The base is the rear half of a three-pole 250 A, 660 V circuit breaker and carries all its live parts. Datum: panel face z = 0, centre x = y = 0, supply toward +y, mm.

- Poles at x = 0 and ±75. The cover meets the base at z = 68. Its tongues, 3 mm wide and deep, enter the partitions at x = ±37.5 from y = -55 to 72; its laps, 1.9 mm wide and 3 mm deep, enter the side walls at x = ±108.5 from y = -76 to 76.
- M5 panel screws at (±37.5, ±88.5); M5 cover screws at (±37.5, ±102).
- Live metal parts lie at z = 19, held by M5 screws from behind: in each pole at (±17, 72), (±24, -66) and (0, -30); in the centre pole also at (±19.5, -10) and (±19.5, 29). These last four hold the mechanism's two frames, each of which is located by a 4.1 mm hole at (±19.5, 9.5).
- At both ends of each pole a terminal pad, 50 mm wide and 5 mm thick, runs out to y = ±109.5. Its M10 bolts go in from behind; an insulating slide, pushed in along y, parts them from the panel. A phase barrier fits into each end of both partitions. A baffle, 66 mm wide and 4 mm thick, stands across the pole at y = ±79, from z = 24 up.
- In each pole an arc chute stands at z = 19, from y = 41 to 75.
- An 18 mm crossbar turns at y = -25, z = 37, and a 10 mm trip bar at y = -62, z = 68. Both cross all poles and go in from the front.
- A 10 mm wide contact arm crosses y = 38 above z = 28. The arc must stay on its supply side.
- 8 mm of air to the panel; heaters at 115 °C.
- Front within 250 x 250; 20,000 a year.

Three live phases and heaters at 115 °C call for an insulator that does not melt. I compression-mould the base in glass-filled polyester (BMC), which suits 20,000 a year.

The body is 225 x 225 x 68 mm. Chambers 65 mm wide at the seam leave 75 - 65 = 10 mm partitions. Between the terminal bays the partitions are 14 mm thick, and there the panel screws run through them. The seats for both bars are open to the seam, so the bars drop in from the front.

Bosses and ribs carry the live parts at 19 mm. The screw recesses end at 14.5 mm, so each screw clamps on 4.5 mm of moulding. With a 1.2 mm washer and a 3.7 mm head, the live metal ends 14.5 - 4.9 = 9.6 mm from the panel, more than the 8 mm asked. The heads of the terminals' M10 bolts, 6.4 mm high on 2 mm washers, end 19 - 8.4 = 10.6 mm from it.

A wall, 5 mm thick at its foot, separates arc and mechanism. Its slot is 13 mm wide at the foot, which leaves the arm 1.5 mm each side. Most faces along the mould's opening have 0.5° or 1° of draft. The grooves in the terminal bays' open backs, 4.5 mm deep each side, are undercut that way, so the mould needs side cores that draw out along y at both ends.

CAD program (FreeCAD, mm):

```python
"""Base. Origin and axes are the brief's; u stands for its y."""

import math

import FreeCAD as App
import Part
from FreeCAD import Vector

WIDTH = 225
HEIGHT = 225
SEAM = 68
END, PITCH, DRAFT = HEIGHT / 2, 75, 1
POLES, PARTITIONS = (-PITCH, 0, PITCH), (-PITCH / 2, PITCH / 2)
BAY_W = 61
BAY_U = 81.5
RIB_H = 13
GROOVE_H = 5
GROOVE_W = 59
BACK_STEPS = ((-80, 80, 2), (-14, 39, 4.5), (-2, 21, 12))  # from u, to u, depth
SLOT_W, SLOT_U, SLOT_H = 5, 95, 50  # takes a phase barrier
CHAMBER_W = 65
CHAMBER_U = 79
FLOOR = 9
SEAT = 19
WALL = 4
BOSS_D = 15
RECESS_D = 10.2
RECESS_H = 14.5
CAP_D = 12
CAP_H = 7
CLEAR_M5 = 5.5
LAP_W = 2
LAP_X = PITCH + CHAMBER_W / 2 + 1
TONGUE_W = 3
TONGUE_U = (-55, 72)
SILL_U = 75.5
BAFFLE_W = 66
BAFFLE_T = 4
BAFFLE_U = BAY_U - (BAFFLE_T + 1) / 2
MOUNT_U = 88.5
COVER_SCREW_U = 102
SCREW_TIP_H = 56.5
INSERT_M5 = (7, 8)
MOUNT_H = 43
PAD_W = 50
COPPER_T = 5
LINE_SCREW = (17, 72)
LOAD_SCREW = (24, 66)
TIP_U = 52
ARC_WALL_U = 38.3
ARC_WALL_T = 5
ARM_SLOT = (14.5, 26)
BAR_AT = (-25, 37)
TRIP_AT = (-62, SEAM)
PLAY = 0.2
BAR_D = 18
TRIP_D = 10
FOOT_SCREW_X = 19.5
FOOT_SCREW_U = (-10, 29)
PILOT_D, PILOT_U = 4.1, sum(FOOT_SCREW_U) / 2
HEATER_SCREW_U = -30
COPPER_TOP = SEAT + COPPER_T
SLOPE = math.tan(math.radians(DRAFT))
BOSSES = [(x + s * LINE_SCREW[0], LINE_SCREW[1]) for x in POLES for s in (-1, 1)] + [(x, HEATER_SCREW_U) for x in POLES]
BOSSES += [(s * FOOT_SCREW_X, u) for s in (-1, 1) for u in FOOT_SCREW_U]
BACK_SCREWS = BOSSES + [(x + s * LOAD_SCREW[0], -LOAD_SCREW[1]) for x in POLES for s in (-1, 1)]


def block(w, l, start, end, draft=DRAFT):
    """A moulded block or pocket, w x l at height start, that narrows by its draft on the way to end."""
    lean = 2 * abs(end - start) * math.tan(math.radians(draft))
    rims = sorted([(start, w / 2, l / 2), (end, (w - lean) / 2, (l - lean) / 2)])
    (z1, x1, y1), (z2, x2, y2) = rims
    wedge = Part.makeWedge(-x1, z1, -y1, -y2, -x2, x1, z2, y1, y2, x2)  # rises along y
    return wedge.rotated(Vector(0, 0, 0), Vector(1, 0, 0), 90)


def post(d, start, end, draft=DRAFT):
    """A round boss or hole, d across at height start."""
    foot, axis, high = Vector(0, 0, start), Vector(0, 0, end - start), abs(end - start)
    if draft:
        return Part.makeCone(d / 2, d / 2 - high * math.tan(math.radians(draft)), high, foot, axis)
    return Part.makeCylinder(d / 2, high, foot, axis)


def copies(shape, places):
    """The shape at each of the places (x, u)."""
    return [shape.translated(Vector(x, u, 0)) for x, u in places]


def at_poles(*us):
    return [(x, u) for x in POLES for u in us]


def at_partitions(*us):
    return [(x, u) for x in PARTITIONS for u in us]


def bar_slot(play, bottom):
    """The slot down which the crossbar reaches its seat, seen along the bar."""
    u, half = BAR_AT[0], BAR_D / 2 + play
    top = half + (SEAM - bottom) * SLOPE
    left, right = Vector(-PITCH, u - half, bottom), Vector(-PITCH, u + half, bottom)
    seat = Part.Arc(left, Vector(-PITCH, u, bottom - half), right).toShape()
    sides = Part.makePolygon([right, Vector(-PITCH, u + top, SEAM), Vector(-PITCH, u - top, SEAM), left])
    return Part.Face(Part.Wire([seat] + sides.Edges))


base = block(WIDTH, HEIGHT, SEAM, 0)
base = base.cut(copies(block(CHAMBER_W, 2 * CHAMBER_U, SEAM, FLOOR), at_poles(0)))

# floor over the cross channel
start, end, depth = BACK_STEPS[-1]
channel_floor = block(CHAMBER_W + 1, end - start + 2 * WALL, FLOOR, depth + WALL)
base = base.fuse(copies(channel_floor, at_poles((start + end) / 2))).removeSplitter()

# pilots that set the frames to crossbar and trip bar
pilot = post(PILOT_D, depth + WALL, SEAT + WALL)
base = base.fuse(copies(pilot, [(-FOOT_SCREW_X, PILOT_U), (FOOT_SCREW_X, PILOT_U)])).removeSplitter()

# ribs under the fixed contact and the chute
rib = block(CHAMBER_W + 1, WALL, FLOOR, SEAT)
base = base.fuse(copies(rib, at_poles(TIP_U, TIP_U + 12))).removeSplitter()

# wall between arc and mechanism, slotted for the arm
arc_wall = block(CHAMBER_W + 2, ARC_WALL_T, FLOOR, SEAM, DRAFT / 2)
base = base.fuse(copies(arc_wall, at_poles(ARC_WALL_U))).removeSplitter()
base = base.cut(copies(block(ARM_SLOT[0], 2 * ARC_WALL_T, SEAM, ARM_SLOT[1]), at_poles(ARC_WALL_U)))

# seats of the load conductor
load_seats = [(x + s * (LOAD_SCREW[0] + 1), -LOAD_SCREW[1] - 1) for x in POLES for s in (-1, 1)]
base = base.fuse(copies(block(BOSS_D + 1, 20, FLOOR, SEAT), load_seats)).removeSplitter()
base = base.fuse(copies(post(BOSS_D, FLOOR, SEAT), BOSSES)).removeSplitter()

for side in (1, -1):
    # sill, in which the pad is keyed
    sills = at_poles(side * (SILL_U + WALL))
    base = base.fuse(copies(block(CHAMBER_W + 1, 2 * WALL, FLOOR, COPPER_TOP), sills)).removeSplitter()
    base = base.cut(copies(block(PAD_W + 3 * PLAY, 4 * WALL, COPPER_TOP, SEAT), sills))

    # terminal bays
    bays = at_poles(side * (BAY_U + 20))
    base = base.cut(copies(block(BAY_W, 40, SEAM, RIB_H), bays))
    base = base.cut(copies(block(BAY_W, 60, SEAM, COPPER_TOP), bays))

    # slot for the baffle
    baffle_slot = block(BAFFLE_W + 1, BAFFLE_T + 1, SEAM, COPPER_TOP, DRAFT / 2)
    base = base.cut(copies(baffle_slot, at_poles(side * BAFFLE_U)))

    # open back, grooved for an insulating slide
    for w, high in ((PAD_W, RIB_H + 2), (GROOVE_W, GROOVE_H)):
        pocket = block(w, high, 0, END - BAY_U - (SEAM - RIB_H) * SLOPE)
        pocket = pocket.rotated(Vector(0, 0, 0), Vector(1, 0, 0), side * 90).translated(Vector(0, 0, RIB_H / 2))
        base = base.cut(copies(pocket, at_poles(side * END)))

    base = base.cut(copies(block(SLOT_W, 10, 0, SEAM), at_partitions(side * END)))
    base = base.cut(copies(block(SLOT_W, 2 * (END - SLOT_U), 0, SLOT_H), at_partitions(side * END)))

    # panel screws M5 on 75 x 177
    base = base.cut(copies(post(CLEAR_M5 + 1, SEAM, MOUNT_H), at_partitions(side * MOUNT_U)))
    base = base.cut(copies(post(CLEAR_M5 + 3, 0, MOUNT_H), at_partitions(side * MOUNT_U)))

    cover_screws = at_partitions(side * COVER_SCREW_U)
    base = base.cut(copies(post(INSERT_M5[0], SEAM, SEAM - INSERT_M5[1], 0), cover_screws))
    base = base.cut(copies(post(CLEAR_M5 + 0.5, SEAM, SCREW_TIP_H - 2), cover_screws))

for start, end, depth in BACK_STEPS:
    base = base.cut(copies(block(WIDTH + 10, end - start, 0, depth), [(0, (start + end) / 2)]))

base = base.cut(copies(post(CAP_D + 2 * PLAY, 0, CAP_H, DRAFT / 2), BACK_SCREWS))
base = base.cut(copies(post(RECESS_D, CAP_H, RECESS_H, DRAFT / 2), BACK_SCREWS))
base = base.cut(copies(post(CLEAR_M5, RECESS_H, SEAT, 0), BACK_SCREWS))

# labyrinth between the poles
groove = block(TONGUE_W + 2 * PLAY, TONGUE_U[1] - TONGUE_U[0] + 2 * PLAY, SEAM, SEAM - TONGUE_W - PLAY)
base = base.cut(copies(groove, at_partitions(sum(TONGUE_U) / 2)))
lap = block(LAP_W + 2 * PLAY, 2 * BAFFLE_U, SEAM, SEAM - TONGUE_W - PLAY)
base = base.cut(copies(lap, [(-LAP_X, 0), (LAP_X, 0)]))

# seats of crossbar and trip bar
bar_seat = bar_slot(PLAY, BAR_AT[1]).extrude(Vector(2 * PITCH, 0, 0))
trip_seat = Part.makeCylinder(TRIP_D / 2 + PLAY, 2 * PITCH, Vector(-PITCH, *TRIP_AT), Vector(1, 0, 0))
base = base.cut([bar_seat, trip_seat])

result = base.removeSplitter()
Part.show(result)
```
